- Seat on a sloping frame tube for the lower eye of a car's steering knuckle, which carries a motion seat.
- Datum: centre of the eye's underside, which is level. The eye is 36 mm across and 22 mm thick, with an 18 mm bore.
- The tube is 40 mm wide. Its top face slopes at 38° and passes 25.7 mm below the datum. The boss is welded to it.
- A hollow bush, 17.95 mm outside, fills the eye and has to enter the boss. It is 26.5 mm long and must end 0.5 mm below the eye's top.
- An M12 × 45 bolt on a 6 mm washer clamps the eye from above.
- Thrust from the eye: 4 kN, horizontal. The bolt's friction may not be counted on.
- Indoors; one a year.

The thrust must pass from bush to boss without help from the bolt. A seat 18 mm in diameter and 5 mm deep takes the bush and leaves the 0.5 mm under the washer. About 4 mm of its depth bears: 4,000 N / (18 × 4) mm² = 56 MPa.

Round bar of 28 mm in S355 leaves 5 mm of wall round the seat and room for a weld on the 40 mm tube. Near the slope, 4 kN × 23 mm = 92 N m bends it to 44 MPa.

One end is sawn at 38°, the other square. Seat and M12 thread are cut from the square end in one set-up, so bolt and bush share an axis. The bolt gets 12 mm of thread below the seat. A 0.5 mm chamfer leads the bush in.

The model, in build123d:

```python
"""Eye boss. The origin is the centre of the eye's underside; x runs down, and the tube rises toward +z.

Welded on last: it is bushed and bolted to the knuckle's eye, with the knuckle in its place on the frame, while it is tacked.
"""

import math
from build123d import *

def cos(degrees):
    return math.cos(math.radians(degrees))


def tan(degrees):
    return math.tan(math.radians(degrees))


HUB_HEIGHT = 1050  # roll axis over the floor
STAND_TUBE = (40, 40, 4, 6)
STAND = STAND_TUBE[0]
POST_X, POST_TOP, SLOPE = 252, HUB_HEIGHT - 545, 38
EYE_X, EYE_Z, EYE_BOSS_D = 728, -122, 28  # seat of the knuckle's lower eye, measured level from the pitch axis and upward from the hub
EYE_BOSS_L = HUB_HEIGHT + EYE_Z - POST_TOP - (EYE_X - POST_X) * tan(SLOPE) - STAND / 2 / cos(SLOPE)
EYE_HOLE = 18
EYE_SEAT = 5
LEAD_IN = 0.5
LOW = (Align.CENTER, Align.CENTER, Align.MIN)


def saw_cut(x, mitre=0, bevel=0):
    return Plane((x, 0, 0), z_dir=(1, -tan(mitre), -tan(bevel)))


def rims(part, d, keep=lambda centre: True):
    """The round edges of one diameter, for a lead-in."""
    return [edge for edge in part.edges().filter_by(GeomType.CIRCLE) if abs(2 * edge.radius - d) < 1e-6 and keep(edge.arc_center)]


def along_x(x, y, z):
    return Location((x, y, z), (0, 90, 0))


with BuildPart() as boss:
    with BuildSketch(Plane.YZ):
        Circle(EYE_BOSS_D / 2)
        Circle(12 / 2, mode=Mode.SUBTRACT)  # M12
    extrude(amount=2 * EYE_BOSS_L)
    split(bisect_by=saw_cut(EYE_BOSS_L, bevel=-SLOPE), keep=Keep.BOTTOM)
    with Locations(along_x(0, 0, 0)):
        Cylinder(EYE_HOLE / 2, EYE_SEAT, align=LOW, mode=Mode.SUBTRACT)
    chamfer(rims(boss, EYE_HOLE, lambda centre: centre.X < 1), LEAD_IN)

result = boss.part
```
